- Job: the strip on top of a 4 m bed section that carries a guide rail for a robot carriage.
- Datum: mid-length, outer long edge, top face.
- Below: a steel hollow beam from 30 to 150 mm in from the edge, with 30 mm ribs outside it. End plates leave 3,960 mm.
- Rail: 45 wide, its centre 72 mm in. M12 screws at 57.5 mm either side of the middle, then every 105 to 1,947.5. They have 21 mm of rail under their heads.
- Side cover: M6 screws into the outer edge, 9 mm down, 20 mm either side of 0, ±940 and ±1,880.
- Switch cam, on two of the three sections: two M6 screws 132 mm in, at 625 and 825 on one section, at -1,560 and -1,760 on another.
- Load: 25 kN down or 5 kN up, shared by three runner blocks.
- Needed: 120 a year.

The seat has to join a steel beam and still be straight enough for a guide rail, so it is S235 flat, sawn to 3,960 mm and welded on. It is 150 mm wide, which covers beam and ribs.

Welding will bend it. I start from 30 mm flat and finish at 25 only after the section is stress-relieved: gantry-milled outside, then ground, drilled and tapped.

The 25 mm suit the rail's screws. An M12 x 40 with 21 mm under its head reaches 19 mm into the thread, about 1.6 diameters, and stops 6 mm above the beam. Those threads go right through. The M6 threads are blind, 12 mm deep in the edge and 14 in the top.

Only two sections carry a cam, and in different places. I tap both pairs of holes in every seat, so one piece fits all three sections.

CAD program (build123d, mm):

```python
"""Rail seat."""

import math
from collections import namedtuple
from functools import cache
from itertools import product as grid
from build123d import *

Y = Vector(0, 1, 0)
Z = Vector(0, 0, 1)
CUT = Mode.SUBTRACT
PITCH = {3: 0.5, 4: 0.7, 5: 0.8, 6: 1, 8: 1.25, 10: 1.5, 12: 1.75, 16: 2, 20: 2.5}  # ISO 261, coarse
CORE = {3: 2.5, 4: 3.3, 5: 4.2, 6: 5, 8: 6.8, 10: 8.5, 12: 10.2, 16: 14, 20: 17.5}
CLEAR = {3: 3.4, 4: 4.5, 5: 5.5, 6: 6.6, 8: 9, 10: 11, 12: 13.5, 16: 17.5, 20: 22}  # ISO 273, medium
Drilled = namedtuple("Drilled", "kind at along d depth through")


def both(size, about=0):
    return about - size, about + size


def row(count, pitch):
    return [(k - (count - 1) / 2) * pitch for k in range(count)]


def plain(points, along, d, depth, through=True, kind="drill"):
    return [Drilled(kind, Vector(p), along, d, depth, through) for p in points]


def clear(points, along, m, depth):
    return plain(points, along, CLEAR[m], depth)


def tapped(points, along, m, depth, through=False):
    return plain(points, along, m, depth, through, "tap")


def stepped(start, *steps):
    """An outline of (diameter, place) from steps (diameter, where it ends)."""
    ends = [start, *(end for _, end in steps)]
    return [p for (d, end), begin in zip(steps, ends) for p in ((d, begin), (d, end))]


ROBOT_X = 5000
SECTIONS, SECTION_L, END_T = 3, 4000, 20
BED_L, BEAM_L = SECTIONS * SECTION_L, SECTION_L - 2 * END_T
BED_Y, BED_Z = 502, 45  # half width; underside
SOLE_W, SOLE_T = 150, 15
BEAM_H = 200
SEAT_T = 25
BEAM_Z = BED_Z + SOLE_T
DECK_Z = BEAM_Z + BEAM_H
RAIL_Z = DECK_Z + SEAT_T
FEET, FOOT_PITCH = 5, 940
FOOT_XS = row(FEET, FOOT_PITCH)
GUSSET_L = 80
RAIL_Y = 430
RAIL_XS = row(38, 105)
COVER_XS, COVER_BOLT_Z = [x for foot in FOOT_XS for x in both(20, foot)], 276
SEAT_HOLES = (tapped([(x % SECTION_L - SECTION_L / 2, RAIL_Y - BED_Y, 0) for x in RAIL_XS], -Z, 12, SEAT_T, True)
              + tapped(grid(COVER_XS, [0], [COVER_BOLT_Z - RAIL_Z]), -Y, 6, 12))
STOP_X = 75
STOP_L = 90
STOP_T = 15
BUFFER_L = 50
STOP_FACE_X = STOP_X - STOP_L / 2 + GUSSET_L
BUFFER_X = STOP_FACE_X + STOP_T
PLATE_X = (-1060, 485)
TRAVEL = (BUFFER_X + BUFFER_L - ROBOT_X - PLATE_X[0], BED_L - BUFFER_X - BUFFER_L - ROBOT_X - PLATE_X[1])
SWITCH_Y = -318
SWITCHES = [Pos(-60, SWITCH_Y) * Rot(0, 0, -90), Pos(420, SWITCH_Y)]
CAM_L = 300
CAM_T = 10
CAM_LEAD = 250
CAM_XS = [ROBOT_X + end + at.position.X + side * (CAM_LEAD - CAM_L / 2) for end, at, side in zip(TRAVEL, SWITCHES, (1, -1))]
CAM_HOLES = clear(grid(both(100), [-370], [CAM_T]), -Z, 6, CAM_T)
RAIL_SEAT_HOLES = SEAT_HOLES + tapped([(SECTION_L / 2 - x % SECTION_L - h.at.X, -h.at.Y - BED_Y) for x in CAM_XS for h in CAM_HOLES], -Z, 6, 14)


def block(x, y, z, mode=Mode.ADD):
    """A box between the given spans."""
    with Locations([tuple(sum(span) / 2 for span in (x, y, z))]):
        Box(*(abs(span[1] - span[0]) for span in (x, y, z)), mode=mode)


def polygon(points, radius=0):
    area = sum(a[0] * b[1] - b[0] * a[1] for a, b in zip(points, [*points[1:], points[0]]))
    with BuildSketch() as sketch:
        Polygon(*(points if area > 0 else points[::-1]), align=None)
        if radius:
            fillet(sketch.vertices(), radius)
    return sketch.sketch


def turned(outer, bore=(), plane=Plane.XY, mode=Mode.ADD):
    """A revolve about the plane's normal, from outlines of (diameter, place)."""
    inner = list(bore) or [(0, outer[0][1])]
    if inner[-1][1] < outer[-1][1]:
        inner += [(0, inner[-1][1]), (0, outer[-1][1])]
    points = list(dict.fromkeys((d / 2, z) for d, z in [*outer, *inner[::-1]]))
    revolve(plane.location * (Plane.XZ * polygon(points)), Axis(plane.origin, plane.z_dir), mode=mode)


def drill_depth(hole):
    """How deep the drill's full diameter goes in a blind hole."""
    return hole.depth + {"tap": 3 * PITCH.get(hole.d, 0), "ream": 1.5}.get(hole.kind, 0)


def drill_size(hole):
    return {"tap": CORE.get(hole.d), **dict.fromkeys(("ream", "jig"), round(hole.d) - 0.25)}.get(hole.kind, hole.d)


@cache
def hole_room(kind, d, depth, through):
    hole = Drilled(kind, None, None, d, depth, through)
    outline = stepped(0, (d, depth))
    if not through and kind != "flat":
        size, deep = drill_size(hole), drill_depth(hole)
        outline += [(size, depth), (size, deep), (0, deep + size / 2 * math.tan(math.radians(31 if kind == "jig" else 20)))]
    with BuildPart() as room:
        turned(outline)
    return room.part.solid()


def drill(holes):
    add([hole_room(h.kind, h.d, h.depth, h.through).moved(Plane(h.at, z_dir=h.along).location) for h in holes], mode=CUT)


width = SOLE_W
holes = RAIL_SEAT_HOLES

with BuildPart() as flat:
    block(both(BEAM_L / 2), (-width, 0), (-SEAT_T, 0))
    drill(holes)

result = flat.part
```
